- See-through guard over a turntable with eight plates; the user lifts it off for service.
- Datum: table axis and top of the bowl rim; 0° at the lifts, anticlockwise.
- Rim: flat from radius 264.5 to 278, with slots of 4.2 x 17 mm on radius 268.5 at 164.5, 234.5 and 304.5°.
- Lifting head: 57 mm each side of 0°, from 115 mm outward, up to 208 mm high. Its arms, up to 216 mm high, and a drip shield pass out at the back within 140 mm of the centre line. They stay when the lid is lifted. The shield parks inside the lid, 57 mm high and reaching 201 mm from the centre line; swung in under the head, it keeps within 120 mm.
- Fixed wall behind the lid: inner radius 272, from 318.5 to 90.5°, 245 mm high, with slots for the arms and the shield. It closes the back of the guard.
- Loading at 135°: plates of 85.5 x 127.8 mm, long side radial, centred at radius 187, tops 38 mm above the rim, placed by gloved hand.
- A door turns above on an M5 pivot at the axis, pushed with up to 10 N.
- Shelf: 284 mm above the rim.
- Ethanol wiping; 400 a year.

The user must see all the plates, reach one of them, and lift the guard away past the head. Clear polycarbonate, 3 mm thick and thermoformed, gives this in one piece. The skirt has 3 degrees of draft, the dome 5, and the main outer edges are rounded by 10 mm or more so that the sheet draws evenly. It still thins: the lid has about 0.5 m² of surface over a plan of 0.23 m², so a 3 mm sheet would end near 1.4 mm. Walls of 3 mm take a sheet of 6 to 7 mm, and the dome's corners must be gauged on the first lid.

Most of the lid is only 122 mm high at its middle. A dome rises to 236 mm over the lifts alone, and its underside clears the head by 25 mm. At the back an arch, 300 mm wide above and 335 mm below, is open down to the foot, since the arms would otherwise block the lid.

Under the shelf the lid can rise only 284 - 236 = 48 mm, and must then be drawn forward. With its tabs it clears the plates by 7 mm, but it is 9 mm too low to pass over the parked drip shield. The shield is therefore swung in under the head before the lid comes off: there it keeps within 120 mm of the centre line, and the arch clears it by at least 150 - 120 = 30 mm. The control program's designer is asked for a service command that raises the head and then swings the shield in, and the service instructions begin with it. A machine that cannot run the command is first moved out from under the shelf, where the lid can rise more than 57 mm and pass over the parked shield. A notch in the skirt would also pass the parked shield, but it would have to reach beyond 201 mm, and the fixed wall covers the back on that side only to 272 x sin 41.5° = 180 mm, so the guard would have a hole.

The loading opening starts at radius 100. At the plate's inner end it is 120 mm wide, which leaves 17 mm for fingers on each side. Below it a 19 mm band of skirt keeps the front edge joined.

Three tabs, 16 mm wide and 3 mm deep, stop the lid turning with the door. Their uneven spacing fits only one way.

The part in FreeCAD (millimetres):

```python
"""Lid. The origin is on the table axis, 116 below the top of the rim; the brief's 0° lies 112.5° anticlockwise from x."""

from math import radians, sin, tan

import FreeCAD as App
import Part
from FreeCAD import Vector

RIM_Z = 116
HEAD_TURN = 22.5  # the lifts stand this far anticlockwise from y; the dome and the arch are drawn along y, then turned
LID_R, LID_T, LID_DRAFT, LID_Z, LID_CROWN, LID_HUB_R, LID_EDGE, TRIM_R = 270, 3, 3, 232, 238, 45, 10, 6
DOME_Y, DOME_R, DOME_Z, DOME_DRAFT = 262, 189, 352, 5
LOAD_AT, GATE_HALF, GATE_W, GATE_R, GATE_Z = 247.5, 26, 214, 100, 135  # the loading opening
ARCH = [(-185, 100), (150, 100), (150, 338), (-150, 338), (-150, 215), (-185, 215)]  # where the lid is open to the lifts
TABS_AT, TAB_W, TAB_H = (57, 277, 347), 16, 3
CLEAR = {2.5: 2.9, 3: 3.4, 4: 4.5, 5: 5.5}  # clearance holes


def cone(r, z0, z1, draft, at=(0, 0)):
    """A drafted round of radius r at z0; it narrows upward by draft degrees."""
    return Part.makeCone(r, r - (z1 - z0) * tan(radians(draft)), z1 - z0, Vector(*at, z0))


def turned(shape, angle):
    """The shape, turned about the z axis."""
    return shape.rotated(Vector(0, 0, 0), Vector(0, 0, 1), angle)


def rounded(shape, direction, r):
    """The shape with all its straight edges along direction filleted."""
    edges = [e for e in shape.Edges
             if isinstance(e.Curve, Part.Line) and e.Curve.Direction.cross(direction).Length < 1e-6]
    return shape.makeFillet(r, edges)


def lid_profile(inset, foot):
    """The lid's skirt and top, inset from the outer face: foot, shoulder, crown."""
    r = lambda z: LID_R - inset - (z - RIM_Z) * tan(radians(LID_DRAFT))
    return (Vector(r(foot), 0, foot),
            Vector(r(LID_Z - inset), 0, LID_Z - inset),
            Vector(LID_HUB_R, 0, LID_CROWN - inset))


def lid_round(inset, foot):
    rim, shoulder, crown = lid_profile(inset, foot)
    # the shoulder's fillet
    radius = LID_EDGE - inset
    down = (rim - shoulder).normalize()
    inward = (crown - shoulder).normalize()
    half = down.getAngle(inward) / 2
    start = shoulder + down * (radius / tan(half))
    end = shoulder + inward * (radius / tan(half))
    middle = shoulder + (down + inward).normalize() * (radius / sin(half) - radius)

    lines = Part.makePolygon([end, crown, Vector(0, 0, LID_CROWN - inset), Vector(0, 0, foot), rim, start])
    wire = Part.Wire(lines.Edges + [Part.Arc(start, middle, end).toShape()])
    return Part.Face(wire).revolve(Vector(0, 0, 0), Vector(0, 0, 1), 360)


def lid_body(inset, foot=RIM_Z - TAB_H):
    body = cone(LID_R - 0.5 - inset, RIM_Z, DOME_Z - inset, LID_DRAFT)
    body = body.common(turned(cone(DOME_R - inset, LID_Z - 30, DOME_Z, DOME_DRAFT, (0, DOME_Y)), HEAD_TURN))
    body = body.makeFillet(2 * LID_EDGE - inset, [e for e in body.Edges if e.BoundBox.ZLength > 50])
    body = body.makeFillet(LID_EDGE - inset, [e for e in body.Edges if e.CenterOfMass.z > DOME_Z - inset - 1])
    body = body.fuse(lid_round(inset, foot)).removeSplitter()
    # where the dome's wall meets the lid's top
    seam = [e for e in body.Edges
            if isinstance(e.Curve, Part.BSplineCurve) and LID_Z - 5 < e.CenterOfMass.z < LID_CROWN]
    return body.makeFillet(4 + inset, [max(seam, key=lambda e: e.Length)])


def gate_plan():
    """The loading opening from above, toward -y."""
    knee = GATE_W / 2 / tan(radians(GATE_HALF))
    z = LID_Z - 15
    points = [(0, 0), (-GATE_W / 2, -knee), (-GATE_W / 2, -290), (GATE_W / 2, -290), (GATE_W / 2, -knee), (0, 0)]
    plan = Part.Face(Part.makePolygon([Vector(x, y, z) for x, y in points])).extrude(Vector(0, 0, 30))
    plan = plan.cut(Part.makeCylinder(GATE_R, 50, Vector(0, 0, z - 10)))
    return rounded(plan, Vector(0, 0, 1), TRIM_R)


def gate_front():
    front = Part.makeBox(GATE_W, 50, 110, Vector(-GATE_W / 2, -285, GATE_Z))
    return rounded(front, Vector(0, 1, 0), TRIM_R)


def arch():
    wire = Part.makePolygon([Vector(x, 290, z) for x, z in ARCH + ARCH[:1]])
    return rounded(Part.Face(wire).extrude(Vector(0, -110, 0)), Vector(0, 1, 0), 8)


gate = LOAD_AT + 90
lid = lid_body(0).cut(lid_body(LID_T))
lid = lid.cut(turned(gate_plan(), gate))
lid = lid.cut(turned(gate_front(), gate))
lid = lid.cut(turned(arch(), HEAD_TURN))

# the skirt's edge, all but three tabs
edge = Part.makeCylinder(LID_R + 5, TAB_H, Vector(0, 0, RIM_Z - TAB_H))
for a in TABS_AT:
    edge = edge.cut(turned(Part.makeBox(20, TAB_W, TAB_H, Vector(LID_R - 10, -TAB_W / 2, RIM_Z - TAB_H)), a))
lid = lid.cut(edge)

lid = lid.cut(Part.makeCylinder(CLEAR[5] / 2, 10, Vector(0, 0, LID_CROWN - 10)))

result = lid.removeSplitter()
Part.show(result)
```
